Rain and wet grass must stay out of a mower's battery bay. Your part seals the joint between the flat chassis floor and a plastic hatch screwed up against it.

The hatch is 100 × 134 mm with 8 mm corners. The bay's opening is central, 73 × 98 mm with 2.5 mm corners, and the hatch's frame passes through it. Measured from the centre, with the first figure along the 100 mm side, six bosses 7 mm across stand at (±25, ±59) and (±43.5, 0). They hold the faces 1.4 mm apart.

The six screws shouldn't have to bend the hatch to close it. It will be opened at repair counters and closed again with the same seal. 30,000 a year.

With a fixed gap of 1.4 mm and only six screws, the seal has to be soft, so I choose closed-cell foam. Open cells, squeezed by so little, would soak up rain and pass it into the bay. Solid rubber would push the hatch out between its screws.

The sheet is 2 mm thick. The gap squeezes it by 30%, which leaves it pressing on both faces without crushing it flat, so it can be used again.

The outline follows the hatch and the window follows the bay. That leaves a band 13.5 mm wide along two sides and 18 mm along the others. Six holes of 7.6 mm go over the 7 mm bosses with 0.3 mm of play all round, and the bosses locate the gasket while the hatch is lifted into place.

All of it is flat, so a steel-rule die cuts outline, window and holes in one stroke.

The part in build123d (millimetres):

```python
"""Hatch gasket."""

from build123d import *

CUT = Mode.SUBTRACT
SIDES = (-1, 1)
BAY_X = -67
BAY_L = 73
BAY_W = 98
HATCH_SCREWS = [(-92, 59), (-42, 59)]
HATCH_SIDE_SCREW = 43.5
HATCH_L = 100
HATCH_R = 8
BAY_R = 2.5
GASKET_T = 2
GASKET_W = 134
GASKET_HOLE = 7.6


def both(spots):
    """Each spot and its mirror image across the mower's middle plane."""
    return [(s[0], side * s[1], *s[2:]) for s in spots for side in SIDES]


HATCH_SPOTS = both(HATCH_SCREWS) + [(BAY_X + side * HATCH_SIDE_SCREW, 0) for side in SIDES]

with BuildPart() as gasket:
    with BuildSketch():
        RectangleRounded(HATCH_L, GASKET_W, HATCH_R)
        RectangleRounded(BAY_L, BAY_W, BAY_R, mode=CUT)
        with Locations(*[(x - BAY_X, y) for x, y in HATCH_SPOTS]):
            Circle(GASKET_HOLE / 2, mode=CUT)
    extrude(amount=GASKET_T)

result = gasket.part
```
